In a film coating machine, rollers and ovens hang from the front of an upright steel plate that stands on the base's deck. Two of these parts behind each plate keep it upright.

- Datum: the plate's rear face and the top of the deck.
- Two M10 screws come through the plate at heights of 50 and 510. They reach 21 beyond its rear face.
- What hangs in front is put at 250 kg per cabinet, 210 before the rear face. Each of the two parts takes half the moment, 260 N m.
- The plate's rear face must bear on both parts in one true upright plane, although the base is welded.
- Cables run along the machine behind the plate, low down, in a bundle of up to 80.
- The rear covers leave 380 behind the plate.
- Make 48 a year.

The hung equipment tries to tip the plate forward, away from the brace. With the screws 460 mm apart, 260 N m pulls on the upper one with about 570 N. That is little for M10, so stiffness and a true seat matter more than strength.

The brace is a tapered S235 plate, 300 mm along the deck and 560 high, narrowing to 50 at the top. It is deepest at the foot, where the moment is greatest.

It is 20 mm thick because the screws enter its edge: an M10 thread leaves 5 mm of metal on each side. The holes are 30 deep for screws that reach 21.

A 90 mm opening, centred 130 above the deck, passes the cables. It leaves 65 mm of plate in front of it.

The blank is plasma-cut and welded to the deck. Its upright edge is milled and tapped only then, so weld distortion does not tilt the plate.

CAD program (OpenSCAD, mm):

```openscad
/* Brace. Its upright edge is milled after welding; stock is what the blank has there. */

$fn = 96;

BRACE_T = 20;
BRACE_H = 560;
BRACE_SCREWS = [50, 510];
BRACE_WAY = [110, 130];  // for cables
BRACE_WAY_D = 90;

stock = 0;
eps = 0.01;

module plate() {
    rotate([90, 0, 90])
        linear_extrude(BRACE_T, center = true)
            difference() {
                polygon([[-stock, 0], [300, 0], [300, 40], [50, BRACE_H], [-stock, BRACE_H]]);
                translate(BRACE_WAY) circle(d = BRACE_WAY_D);
            }
}

module screw_holes() {
    for (z = BRACE_SCREWS)
        translate([0, -eps, z])
            rotate([-90, 0, 0])
                cylinder(d = 10, h = 30 + eps);
}

difference() {
    plate();
    if (stock == 0) screw_holes();
}
```
